The mast on our cart is an aluminium tube, 120 mm outside and 114 mm inside, with two deep notches milled from opposite sides. Something has to fill the tube behind them and hold a depth camera. One per cart, 50 carts a year.

From the tube's top edge down, each notch starts at the wall at 10 mm, slants in to 10 mm from the axis at 62 mm, runs straight to 120 mm and slants out to the wall at 158 mm. Its inner corners have a radius of 10.5 mm. A light ring fills the top 4 mm of the bore. The camera is 70 x 20 x 20 mm and must look from the upper slant on the table's side, about 44° below level. Its cable leaves at the middle of its lower back edge; this and the ring's, 3 mm each, go down the mast. A small holder for couplers is bonded on the lower slant. It is wiped daily.

A solid with undercut slants, a tilted pocket and a cable bore would take several set-ups to mill. At 50 a year I print it in ASA, standing upright, then fill, sand and paint it so that it wipes clean.

The core is 113.8 mm in diameter, to slide into the bore with 0.1 mm all round and be bonded. A print this wide can come out 0.3 mm over size, more than the 0.2 mm of play across the bore, so its round gets no filler or paint and is sanded until it slides in. It is 164 mm long: from the light ring's underside to 10 mm below the notches, so it closes them completely. Its faces lie 1 mm behind the tube's cut edges, which leaves the metal edge standing out cleanly.

That makes the waist 18 mm thick. An 11 mm bore on the axis takes both cables and leaves 3.5 mm of wall on each side. The camera's pocket has 0.2 mm of room round it for adhesive. The bore cuts 2 mm into the pocket's lower back edge, which opens a window about 8.6 mm wide and 4 mm high for the camera's cable. Behind the camera there is no room for a cable, so one that leaves from the middle of its back won't do. Each waist face also has two shallow fields, 38 x 40 mm, one for each arm.

The model, in CadQuery:

```python
"""Mast core."""

import math
import cadquery as cq

MAST_D = 120
MAST_WALL = 3
MAST_Z = (1115, 1396)
SCOOP = ((60, 1386), (10, 1334), (10, 1276), (60, 1238))  # distance from the mast's axis, height
PRINT_ROOM = 0.2  # glue line round the camera in its pocket

MAST_BORE = MAST_D - 2 * MAST_WALL


def scoop(deeper=0):
    (x0, z0), (x1, z1), (_, z2), (_, z3) = SCOOP
    over = 40
    corners = [
        (x0 + over, z0 + over * (z0 - z1) / (x0 - x1) + 1.4 * deeper),
        (x1 - deeper, z1 + 0.4 * deeper),
        (x1 - deeper, z2 - 0.5 * deeper),
        (x0 + over, z3 - over * (z2 - z3) / (x0 - x1) - 1.3 * deeper),
    ]
    return (
        cq.Workplane("XZ")
        .polyline(corners)
        .close()
        .extrude(70, both=True)
        .edges("|Y and <X")
        .fillet(10.5)
    )


UPPER_SLANT = math.degrees(math.atan2(SCOOP[0][1] - SCOOP[1][1], SCOOP[0][0] - SCOOP[1][0]))


def camera_pocket(length):
    width = 20 + 2 * PRINT_ROOM
    return (
        cq.Workplane("XY", origin=(-23, 0, -1))
        .rect(width, length + 2 * PRINT_ROOM)
        .extrude(21)
        .edges("|Z")
        .fillet(width / 2 - 1)
        .rotate((0, 0, 0), (0, 1, 0), UPPER_SLANT)
        .translate((1 - SCOOP[1][0], 0, SCOOP[1][1] + 0.4))
    )


def make_mast_core():
    """Fills the mast behind the notches, and holds the depth camera in the upper slant. Z is the height from the floor, with the tube's top edge at 1396; the table's side is -X."""
    rim, foot, top = MAST_BORE / 2 - 0.1, SCOOP[3][1] - 10, MAST_Z[1] - 4
    core = (
        cq.Workplane("XY", origin=(0, 0, foot))
        .circle(rim)
        .extrude(top - foot)
        .faces("|Z")
        .edges()
        .chamfer(0.5)
    )

    notch = scoop(1)
    core = core.cut(notch).cut(notch.mirror("YZ"))

    # a field for each arm
    fields = (
        cq.Workplane("YZ", origin=(8.4, 0, 0))
        .pushPoints([(-27, 1305), (27, 1305)])
        .rect(38, 40)
        .extrude(1)
        .edges("|X")
        .fillet(5)
    )
    core = core.cut(fields).cut(fields.mirror("YZ"))

    core = core.cut(camera_pocket(70))

    cables = cq.Workplane("XY", origin=(0, 0, foot)).circle(11 / 2).extrude(top - foot)
    return core.cut(cables)


result = make_mast_core()
```
